A lift motor hangs under a drone's boom here, and the part joins two carbon tubes, 20 mm outside and 17 inside, that end 38 mm ahead of and behind the motor's axis. The motor has four M3 threads on a 25 mm circle, 4 mm deep, and a bell 46 mm across that turns just below its base; it lifts with 59 N, the tail behind adds 15 N at 480 mm aft, the motor's 4.5 mm lead comes in from the front tube, and a 2.2 mm lead runs through to the rear one. Ahead of the motor and behind it, a printed guide bonded in the part's bore carries the leads 2.8 mm above the bell's rim. A 1.5 mm cross dowel, 8 mm inside the front tube's end, sets the motor's tilt, and 300 are needed a year.

The part is a tube joint and a motor seat in one, so it starts as a turned 7075-T6 bar. Spigots of 16.9 mm, 30 mm long, are bonded in the tubes, and a 12 mm bore passes the leads. Its floor lies 2.5 mm below the bell's rim, so the guides must fill its lower half before a lead goes in. Between them the barrel grows to 28 mm, wide enough for the motor's screws.

Milling then leaves a bridge from 1 to 8 mm above the boom's axis. M3 × 10 screws from above pass its 7 mm and reach 3 mm into the motor. The cut below is 49 mm long and clears the bell by 1.5 mm at each end.

The weakest section lies at the front screw holes, where bore and holes leave about 91 mm³. The tail's load brings 7.3 N m there and the rotor's lift 0.5 N m more, together 86 MPa.

The 1.55 mm dowel hole is drilled parallel to the motor's seat, so the tube's own hole sets the tilt.

The part in CadQuery (millimetres):

```python
"""Rear mount."""

import cadquery as cq

M3_CLEAR = 3.4
BOOM = (20, 17)
MOUNT_D, MOUNT_BORE, MOUNT_TOP, MOUNT_SEAT, MOUNT_SLOT = 28, 12, 8, 1, 24.5
MOUNT_BARREL = 24
MOUNT_SHOULDER = 38
SPIGOT_LONG = 30
DOWEL_HOLE = 1.55
DOWEL_AT = 8
MOTOR_PCD = 25


def mount_outline():
    """Half of a motor mount's turned outline, from the motor aft: distance, radius."""
    spigot, end = BOOM[1] / 2 - 0.05, MOUNT_SHOULDER + SPIGOT_LONG
    return [(MOUNT_BARREL, MOUNT_D / 2), (MOUNT_SHOULDER, BOOM[0] / 2), (MOUNT_SHOULDER, spigot), (end - 0.8, spigot), (end, spigot - 0.8)]


outline = [*((-x, r) for x, r in mount_outline()[::-1]), *mount_outline()]
toward = -1

mount = (
    cq.Workplane("XY")
    .polyline([(outline[0][0], MOUNT_BORE / 2), (outline[-1][0], MOUNT_BORE / 2), *outline[::-1]])
    .close()
    .revolve(360, (0, 0, 0), (1, 0, 0))
)
top = (
    cq.Workplane("XY", origin=(0, 0, MOUNT_TOP))
    .rect(2 * MOUNT_SHOULDER, MOUNT_D)
    .extrude(MOUNT_D)
)
slot = (
    cq.Workplane("XY", origin=(0, 0, MOUNT_SEAT))
    .rect(2 * MOUNT_SLOT, MOUNT_D + 2)
    .extrude(-MOUNT_D)
)
screws = (
    cq.Workplane("XY")
    .polarArray(MOTOR_PCD / 2, 45, 360, 4)
    .circle(M3_CLEAR / 2)
    .extrude(MOUNT_D / 2, both=True)
)
# lays the dowel hole across the boom
dowel = (
    cq.Workplane("XZ")
    .center(toward * (MOUNT_SHOULDER + DOWEL_AT), 0)
    .circle(DOWEL_HOLE / 2)
    .extrude(MOUNT_D / 2, both=True)
)

result = mount.cut(top).cut(slot).cut(screws).cut(dowel)
```
